The coil former of a 1000 VA transformer insulates the windings from the core and carries the terminals.

- **Core:** tongue 50 x 91 mm; windows 75 mm high and 25 mm wide on both sides. A yoke, 91 mm deep and 25 mm high, is later lowered on top.
- **Coil:** 66.6 mm of wire height plus 1 mm of tape at each end. It builds out to 17.4 mm at the sides and 21.4 mm front and rear.
- **Leads:** six, 2.9 mm over the sleeve, rising in front at 3.75, 11.25, 18.75 and 26.25 mm left of centre and 18.75 and 26.25 mm right.
- **Terminal housings:** one hook above each lead, 5.6 mm wide, up to 3 mm thick and 13 mm long, 1.55 mm behind the housing's back. Its eye, 3 mm wide and 2.6 mm high, has its lower edge 10.6 mm below the housings' resting face. Solder forks hang 12.5 mm below that face and need 9 mm free beneath for the leads.

It is baked with resin and runs hot. V-0 is required. 10,000 a year.

Heat, winding pressure and V-0 point to glass-filled PA6, injection moulded. The mould opens front and rear, and two slides form the bore. The tube and flanges draft 0.5° from the middle.

The bore clears the tongue by 0.6 mm and the stack by 0.9 mm, with a lead-in below. The tube wall is 1.2 mm at its thinnest, in the corners, and 1.4 to 2.1 mm elsewhere. At 74.4 mm high, with 2.8 mm flanges, 68.8 mm is left for the coil. The flanges reach 74.5 mm front and rear, past the winding.

The upper flange has comb slots 3.1 mm wide at 7.5 mm pitch. Above it stands a rail, 22 mm high, which puts the forks 9.5 mm over the flange. The rail's twelve inner cells are 5.9 mm wide, and a 0.8 mm catch in each snaps into a hook's eye. Ribs brace the wall below.

Front and rear are alike, so the empty bobbin fits either way round. The rails stand 92.6 mm apart at the narrowest and the yoke passes between them.

The model, in build123d:

```python
"""Bobbin."""

from math import radians, tan
from build123d import *

DRAFT = 0.5
SLOPE = tan(radians(DRAFT))
CORE_W = 150
STACK = 91
TONGUE = CORE_W / 3
BOBBIN_H, TONGUE_PLAY, STACK_PLAY = 74.4, 0.6, 0.9
TUBE_X, TUBE_Y, TUBE_R, BORE_LEAD = 27.4, 48, 2.3, 0.8
FLANGE_X, FLANGE_Y, FLANGE_T, FLANGE_R = 49.7, 74.5, 2.8, 10
PITCH, COMB_SLOTS, COMB_W = 7.5, 8, 3.1
RAIL_W, RAIL_H, RAIL_FACE, RAIL_PLATE, RAIL_CELLS, RIB = 105, 22, 10.5, 1.5, 14, 1.6
RAIL_BACK, RAIL_Y = TUBE_Y - RIB, TUBE_Y + 4.8
CATCH, CATCH_W, CATCH_H = 0.8, 2.6, 2.4


def row(count):
    """Places at the terminal pitch, about the middle."""
    return [(i - (count - 1) / 2) * PITCH for i in range(count)]


def both_sides(half):
    """A symmetric outline from its right half."""
    return half + [(-u, *rest) for u, *rest in reversed(half) if u]


def outline(corners, plane=Plane.XY):
    """A sketch through corners (u, v) or (u, v, radius)."""
    with BuildSketch(plane) as sketch:
        with BuildLine():
            Polyline([c[:2] for c in corners], close=True)
        make_face()
        for u, v, radius in (c for c in corners if len(c) == 3):
            fillet(sketch.vertices().sort_by_distance((u, v, 0))[0], radius)
    return sketch.sketch


def pad(width, y0, y1, z0, z1, xs=(0,), taper=DRAFT, mode=Mode.ADD):
    """Rectangular pads or pockets that start at z0 and narrow toward z1."""
    with BuildSketch(Plane((0, (y0 + y1) / 2, z0), (1, 0, 0), (0, 0, z1 - z0))) as sketch:
        with Locations([(x, 0) for x in xs]):
            Rectangle(width, abs(y1 - y0))
    extrude(sketch.sketch, abs(z1 - z0), taper=taper, mode=mode)


def drafted_plan(x, y, radius):
    """A rounded rectangle whose sides fall away from the bobbin's parting line."""
    return outline(both_sides([(x - y * SLOPE, -y, radius), (x, 0), (x - y * SLOPE, y, radius)]))


def flange(comb):
    """A bobbin flange with its outer face on z = 0."""
    section = [(0, -FLANGE_T), (FLANGE_Y, FLANGE_Y * SLOPE - FLANGE_T, 0.6),
               (FLANGE_Y, (RAIL_BACK - FLANGE_Y) * SLOPE, 0.6), (RAIL_BACK, 0)]
    mouth = COMB_W / 2 + (FLANGE_Y - TUBE_Y) * SLOPE
    slot = outline(both_sides([(COMB_W / 2, TUBE_Y + 0.5), (mouth, FLANGE_Y)]))
    with BuildPart() as plate:
        with BuildSketch() as plan:
            add(drafted_plan(FLANGE_X, FLANGE_Y, FLANGE_R))
            if comb:
                with GridLocations(PITCH, 0, COMB_SLOTS, 1), PolarLocations(0, 2):
                    add(slot, mode=Mode.SUBTRACT)
                fillet([v for v in plan.vertices() if abs(v.Y) > FLANGE_Y - 1 and abs(v.X) < COMB_SLOTS * PITCH / 2], 1.8)
        extrude(amount=FLANGE_T, both=True)
        extrude(outline(both_sides(section), Plane.YZ), RAIL_W / 2, both=True, mode=Mode.INTERSECT)
    return plate.part


def rib(side):
    """A rib under the rail, from its side view."""
    with BuildPart() as web:
        plan = [(RIB / 2, RAIL_BACK), (RIB / 2 - (FLANGE_Y - RAIL_BACK) * SLOPE, FLANGE_Y)]
        extrude(outline(both_sides(plan)), RAIL_H, both=True)
        extrude(outline(side, Plane.YZ), RIB, both=True, mode=Mode.INTERSECT)
    return web.part


def rail():
    """A terminal rail: a row of cells for the housings' hooks, on a ribbed wall."""
    under, edge, root = RAIL_H - RAIL_FACE, RAIL_Y - 1, -0.5
    end = (RAIL_W - RIB) / 2
    back = [(edge, under), (RAIL_BACK, under), (RAIL_BACK, root)]
    post = rib(back + [(edge, root)])
    gusset = rib(back + [(FLANGE_Y - 2, root), (edge, 2.2, 6)])
    ribs, cells = row(RAIL_CELLS - 1), row(RAIL_CELLS)
    with BuildPart() as part:
        pad(RAIL_W, RAIL_BACK, RAIL_Y, under, RAIL_H)
        fillet(part.edges().group_by(Axis.Z)[-1].filter_by(Axis.Y), 1)
        cell = (TUBE_Y, RAIL_Y - RAIL_PLATE, RAIL_H, under - 1)
        pad(PITCH - RIB, *cell, cells[1:-1], mode=Mode.SUBTRACT)
        pad(PITCH - 2 * RIB, *cell, (cells[0], cells[-1]), mode=Mode.SUBTRACT)
        face = RAIL_Y - RAIL_PLATE
        ramp = [(face + 0.1, under), (face + 0.1, under + CATCH_H), (face - CATCH, under + 0.5), (face - CATCH, under)]
        for x in cells[1:-1]:  # catches for the hooks' eyes
            extrude(outline(ramp, Plane.YZ.offset(x)), CATCH_W / 2, both=True)
        wall = [(RAIL_BACK - (under - root) * SLOPE, root), (TUBE_Y, root), (TUBE_Y, under), (RAIL_BACK, under)]
        extrude(outline(wall, Plane.YZ), RAIL_W / 2, both=True)
        with Locations([(x, 0) for x in (-end, ribs[0], ribs[-1], end)]):
            add(post)
        with Locations([(x, 0) for x in ribs[1:-1]]):
            add(gusset)
        pad(PITCH - 1, TUBE_Y, TUBE_Y + 2.5, root, 1, (cells[0], cells[-1]), taper=0)  # sills of the end cells
    return part.part


def bobbin_bore(lead_in=0):
    """Half of the bore, from its waist up to its mouth."""
    flare = BOBBIN_H / 2 * SLOPE
    x, y = (TONGUE + TONGUE_PLAY) / 2 + flare, (STACK + STACK_PLAY) / 2 + flare
    with BuildPart() as bore:
        pad(2 * x, -y, y, BOBBIN_H / 2, 0)
        if lead_in:
            pad(2 * (x + lead_in), -y - lead_in, y + lead_in, BOBBIN_H / 2, BOBBIN_H / 2 - 2 * lead_in, taper=45)
    return bore.part


with BuildPart() as bobbin:
    extrude(drafted_plan(TUBE_X, TUBE_Y, TUBE_R), BOBBIN_H / 2 - 1, both=True)
    with Locations(Location((0, 0, -BOBBIN_H / 2), (180, 0, 0))):
        add(flange(comb=False))
    with Locations((0, 0, BOBBIN_H / 2)):
        add(flange(comb=True))
        with PolarLocations(0, 2):
            add(rail())
    add(bobbin_bore(), mode=Mode.SUBTRACT)
    add(bobbin_bore(BORE_LEAD), rotation=(180, 0, 0), mode=Mode.SUBTRACT)

result = bobbin.part
```
